This ring joins the output bearing of a robot joint to its strain wave gear, and the whole joint slides into a bore of 94.05 mm. Zero is the bearing's rear face; distances run backward.

- Bearing: outer ring 94 mm, with a centring bore of 69.9 mm, 2 mm deep. Eight M4 screws on an 82 mm circle reach 5.5 mm past zero, and two more, opposite each other and halfway between neighbours, reach 6.5 mm.
- Fixed gear ring: 85 mm outside, 10 mm wide, front face at 23 mm. Twelve M4 screws on a 75 mm circle come from behind and reach 5 mm past that face. The motor housing centres the ring's rear half.
- Inside turns a thin steel cup of 63.25 mm, which bulges by about half a millimetre.

All these screws are of class 12.9. Peak torque is 157 N m, with grease inside. Three joints a cart, 600 a year.

Everything here is round and has to run true, so it is turned from 6061 in two set-ups and then drilled.

The outside is 93.9 mm, for a sliding fit in the link. A spigot of 69.88 mm, 1.5 mm long, centres it in the bearing. At the rear a recess of 85.02 mm, 5 mm deep, takes half the gear ring's width and leaves the other half to the motor housing. The bore of 65.5 mm clears the round cup by 1.1 mm a side, and its bulge by about 0.6 mm.

Only 23 mm lies between the two screwed faces. The front threads are 9 mm deep and the rear ones 8.5 mm. With their drill points they still stay 1.5 mm apart in depth, so the two circles need no matching angles.

On the 75 mm circle the torque asks 157 / 0.0375 = 4.2 kN. Twelve screws at 5 kN and a friction of 0.15 hold 9 kN.

CAD program (build123d, mm):

```python
"""Large gear housing. z runs forward, and the bearing's rear face, the brief's zero, lies at z = -14."""

import math
from functools import cache
from types import SimpleNamespace
from typing import NamedTuple
from build123d import *

SEAM_GAP = 0.5
SHOULDER_D = 118
FOREARM_ROOT_D = 78
LARGE = SimpleNamespace(
    name="large", od=94, lip=10, ring_w=14, pcd=82, n=8, m=4, out_d=60, pilot=2, out_pcd=48, out_m=5, dowel=4, seal=(70, 5), flange=9, way=26,
    size=25, spline_d=85, spline_w=10, spline_pcd=75, spline_n=12, spline_m=4, cup_l=22, pitch_d=63.5, boss_d=40, boss_t=5, boss_bore=20, boss_pcd=30, boss_m=5,
    tube=15, tube_wall=1, shaft_bore=16, hub_seat=19, front=(30, 42, 7), rear=(25, 37, 7), steady=(15, 21, 4), plug_m=3, stator_d=85, stack=13, winding=5.5, rim=2.2, gap_d=63, rotor_bore=51,
    shield_t=4, shield_m=2.5, brake=(72, 14), brake_pcd=64, brake_m=3, rings=(30, 46), board_d=80, board_hole=15, post=10, lead=4, plate_d=SHOULDER_D, plate_pcd=108, spigot=99,
    torque=(67, 157), motor=(1.4, 11.5, 3000), brake_torque=1.5, grams=(380, 330, 210, 84, 126, 164, 168, 120, 270, 35))
SMALL = SimpleNamespace(
    name="small", od=58, lip=7, ring_w=9, pcd=50, n=6, m=3, out_d=34, pilot=1.5, out_pcd=25, out_m=3, dowel=3, seal=(41, 4), flange=6, way=14,
    size=14, spline_d=50, spline_w=6, spline_pcd=44, spline_n=6, spline_m=3, cup_l=18.5, pitch_d=35.6, boss_d=23, boss_t=3, boss_bore=12, boss_pcd=17.2, boss_m=3,
    tube=10, tube_wall=1, shaft_bore=11, hub_seat=13, front=(20, 32, 7), rear=(15, 24, 5), steady=(10, 15, 4), plug_m=2, stator_d=50, stack=8, winding=4, rim=1.6, gap_d=35, rotor_bore=26,
    shield_t=3, shield_m=2, brake=(42, 10), brake_pcd=36, brake_m=2, rings=(19, 29), board_d=48, board_hole=9, post=6, lead=2.5, plate_d=FOREARM_ROOT_D, plate_pcd=69, spigot=62,
    torque=(7.8, 28), motor=(0.25, 3.4, 5000), brake_torque=0.3, grams=(105, 105, 45, 18, 27, 40, 43, 33, 70, 10))
LARGE.screws = SimpleNamespace(lip=25, keeper=16, output=16, cup=16, spline=20, plug=16, shield=10, brake=16, plate=12, dowel=12)
SMALL.screws = SimpleNamespace(lip=18, keeper=10, output=10, cup=10, spline=16, plug=10, shield=8, brake=12, plate=10, dowel=8)
BOARD_T = 1.6
BOARD_RISE = 6
for J in (LARGE, SMALL):
    J.out_z = J.lip + SEAM_GAP + J.pilot
    J.cup_z = -J.ring_w - 1
    J.spline_z = J.cup_z - J.cup_l
    J.motor_z = J.spline_z - J.spline_w
    J.front_z = J.motor_z - 2.5
    J.wall_z = J.front_z - J.front[2]
    J.stack_z = J.wall_z - 1 - J.winding
    J.rear_z = J.stack_z - J.stack - 4
    J.shield_z = J.stack_z - J.stack - J.winding - 3.5
    J.relief_z = J.shield_z + 1
    J.brake_z = J.shield_z - J.shield_t
    J.encoder_z = J.brake_z - J.brake[1]
    J.hub_z = J.brake_z - 3.5
    J.steady_z = J.encoder_z + J.steady[2] - 1
    J.board_z = J.encoder_z - BOARD_RISE
    J.post_z = J.board_z - BOARD_T - J.post
    J.lead_r = J.stator_d / 2 - J.lead / 2 - 1.5


def facing(at, way, x=None):
    """A place whose z axis looks along way."""
    return Plane(at, x or ((0, 1, 0) if abs(Vector(way).X) > 0.99 else Vector(1, 0, 0) - Vector(way) * Vector(way).X), way).location


Z = Vector(0, 0, 1)
PITCH = {2: 0.4, 2.5: 0.45, 3: 0.5, 4: 0.7, 5: 0.8, 6: 1, 8: 1.25, 10: 1.5, 12: 1.75}
POINT = math.tan(math.radians(20))  # of a carbide drill


class Bore(NamedTuple):
    """A hole from "at" along "way": drilled d by depth, then tapped, counterbored, countersunk or reamed."""
    at: Vector
    way: Vector
    d: float
    depth: float
    blind: bool = False
    tap: float = 0
    tap_depth: float = 0
    pitch: float = 0
    sink_d: float = 0
    sink: float = 0
    cone: float = 0
    ream: bool = False
    draft: float = 0


def circle_of(pcd, n, z, start=0):
    return [Vector(pcd / 2, 0, z).rotate(Axis.Z, start + 360 * k / n) for k in range(n)]


def plain(points, way, d, depth, **more):
    return [Bore(Vector(p), Vector(way), d, depth, **more) for p in points]


def tapped(points, way, m, depth, through=False, pitch=0):
    p = pitch or PITCH[m]
    return plain(points, way, round(m - p, 1 if m > 3 else 2), depth if through else depth + 2 * p, blind=not through, tap=m, tap_depth=depth, pitch=p)


@cache
def hole_shape(d, depth, blind, tap, tap_depth, pitch, sink_d, sink, cone, ream, draft):
    r = d / 2
    mouth = ([(tap / 2, 0), (tap / 2, tap_depth), (r, tap_depth)] if tap else [(sink_d / 2 + sink * math.tan(math.radians(draft)), 0), (sink_d / 2, sink), (r, sink)] if sink
             else [(cone / 2, 0), (r, cone / 2 - r)] if cone else [(r, 0)])
    end = [(r, depth), (0, depth + r * POINT * blind)]
    if tap and not blind:
        mouth, end = mouth[:2], end[1:]
    return Solid.revolve(Face(Wire.make_polygon([(x, 0, z) for x, z in [(0, 0), *mouth, *end]])), 360, Axis.Z)


def drill(holes):
    """Takes the holes out of the part that is being built."""
    add([facing(h.at, h.way) * hole_shape(*h[2:]) for h in holes], mode=Mode.SUBTRACT)


def broken(profile):
    """The corners of a profile of (diameter, z) or (diameter, z, chamfer), as (radius, z)."""
    points, out = [Vector(p[0] / 2, p[1]) for p in profile], []
    for k, p in enumerate(points):
        out += [p + (q - p).normalized() * profile[k][2] for q in (points[k - 1], points[(k + 1) % len(points)])] if len(profile[k]) > 2 else [p]
    return [(p.X, p.Y) for p in out]


def half_section(profile):
    """A turned piece's half section, on the XZ plane."""
    with BuildSketch(Plane.XZ) as half:
        with BuildLine():
            Polyline(*broken(profile), close=True)
        make_face()
    return half.sketch


def sized(make):
    """Builds each size once."""
    made = {}
    return lambda J: made[J.name] if J.name in made else made.setdefault(J.name, make(J))


def gear_housing_profile(J):
    bore, spigot, end = J.pitch_d + 2, J.pitch_d + 6.38, J.spline_z - J.spline_w / 2
    return [(bore, 1.5 - J.ring_w), (spigot, 1.5 - J.ring_w, 0.4), (spigot, -J.ring_w), (J.od - 0.1, -J.ring_w, 0.5), (J.od - 0.1, end, 0.5), (J.spline_d + 0.02, end, 0.5), (J.spline_d + 0.02, J.spline_z), (bore, J.spline_z)]


def gear_housing_holes(J):
    front = circle_of(J.pcd, J.n, -J.ring_w) + circle_of(J.pcd, 2, -J.ring_w, 180 / J.n)
    return tapped(front, -Z, J.m, 2 * J.m + 1) + tapped(circle_of(J.spline_pcd, J.spline_n, J.spline_z, 15), Z, J.spline_m, 2 * J.spline_m + 0.5)


@sized
def make_gear_housing(J):
    with BuildPart() as housing:
        revolve(half_section(gear_housing_profile(J)))
        drill(gear_housing_holes(J))
    return housing.part


LARGE.cable, LARGE.tube_socket, SMALL.cable, SMALL.tube_socket, TUBE_SOCKET_ANGLE = 4, 20, 3, 13, 30

result = make_gear_housing(LARGE)
```
